This spindle carries the moving face, a 6.47 mm carbide disc, of a 50–75 mm digital micrometer; 20,000 are needed a year. Measured from its front end with the gauge closed, it runs in a 6.5 mm bush from 26.5 to 43.5 mm (play at most 0.04 mm), passes a 6.8 mm washer at 75.5 to 76 mm, turns in an M7 x 0.5 nut from 103.5 to 115.5 mm, and takes a thimble whose bore tapers from 6.2 mm at 116 mm to 5.4 mm at 120 mm, drawn on by an M3 x 0.5 screw reaching in to 114.5 mm. It moves 0.5 mm forward and 25 mm back, turning a rotor of 6.5 mm bore through a 90° cone point fixed at 67.5 mm, and must then unscrew to the rear; a lock screw presses on it at 34.5 mm, and a careless hand gives 0.5 N m and 0.9 kN of thrust.

Sliding, clamping and years of turning call for a hard surface, so the spindle is O1 tool steel, turned, hardened on shank and thread, and ground. The 6.47 mm shank leaves 0.03 mm of play in the bush.

The thread runs from 78 to 115 mm. Those 37 mm are the 12 mm nut plus the 25 mm stroke, and keep at least 11 mm of the nut engaged over the range. A relief 1.3 mm wide and 6.2 mm across lets the grinding wheel run out before the shank. Even there, 0.9 kN is only 30 MPa.

A 90° groove, 0.6 mm deep, matches the cone point. It keeps full depth from 41 to 69 mm, 1.5 mm beyond the point's place at each end of the 25 mm range, and then ramps out over 3 mm towards the tip so that the point can ride out when the spindle is removed.

The rear tapers 1:5 and ends at 119.6 mm, 0.4 mm inside the thimble's bore, so the M3 screw pulls the thimble onto the taper and not against the spindle's end. The thread for it is 6 mm deep.

The model, in OpenSCAD:

```openscad
// Spindle.

$fn = 96;

GAP = 50;
STROKE = 25;
OVERRUN = 0.5;
SPINDLE_D = 6.5;
TIP_T = 1.5;
PLAY = 0.03;
ROD_D = SPINDLE_D - PLAY;
THREAD_D = 7;
THREAD_END = 166.5;
SPINDLE_END = 171.1;
TAPER_D = 6.4;
TAPER = 1 / 5;
NUT_THREAD_X = 155;
STUD_D = 3;
KEY_X = 119;
GROOVE_DEPTH = 0.6;
GROOVE_RAMP = 3;
GROOVE = [KEY_X - STROKE - OVERRUN - 1, KEY_X + OVERRUN + 1];
GROOVE_ROOT = ROD_D / 2 - GROOVE_DEPTH;
VEE_H = 2;
EPS = 0.01;

// A solid about z through points [diameter, station]; station start lies at z = 0.
module turned(profile, start = 0) {
    rotate_extrude()
        polygon([for (p = profile) [p[0] / 2, p[1] - start]]);
}

function taper_d(x) = TAPER_D - (x - THREAD_END) * TAPER;

SPINDLE_X = GAP + TIP_T;
RELIEF_W = 1.3;
RELIEF_D = 6.2;
THREAD_X = NUT_THREAD_X - STROKE - OVERRUN;
PLAIN_END = THREAD_X - RELIEF_W;
SPINDLE = [
    [ROD_D, SPINDLE_X], [ROD_D, PLAIN_END],
    [RELIEF_D, PLAIN_END], [RELIEF_D, THREAD_X],
    [THREAD_D, THREAD_X], [THREAD_D, THREAD_END - 0.3],
    [TAPER_D, THREAD_END], [taper_d(SPINDLE_END), SPINDLE_END]
];
STUD_TAPPED = 6;

floor = SPINDLE_END - STUD_TAPPED;

module spindle() {
    turned(concat(
        [[0, SPINDLE_X]],
        SPINDLE,
        [[STUD_D, SPINDLE_END], [STUD_D, floor], [2.5, floor], [2.5, floor - 1.2], [0, floor - 1.95]]
    ), SPINDLE_X);
}

// thin slice of the groove's section, at the groove's start
module vee() {
    translate([0, GROOVE_ROOT, GROOVE[0] - SPINDLE_X])
        linear_extrude(EPS)
            polygon([[0, 0], [VEE_H, VEE_H], [-VEE_H, VEE_H]]);
}

// groove of the rotor's key, which rides out of it on a ramp
module groove() {
    hull() {
        vee();
        // a cone rounds off the far end of the groove
        translate([0, GROOVE_ROOT, GROOVE[1] - SPINDLE_X])
            rotate([-90, 0, 0])
                cylinder(h = VEE_H, r1 = 0, r2 = VEE_H);
    }
}

module ramp() {
    hull() {
        vee();
        translate([0, 2 * GROOVE_DEPTH, -2 * GROOVE_RAMP])
            vee();
    }
}

difference() {
    spindle();
    groove();
    ramp();
}
```
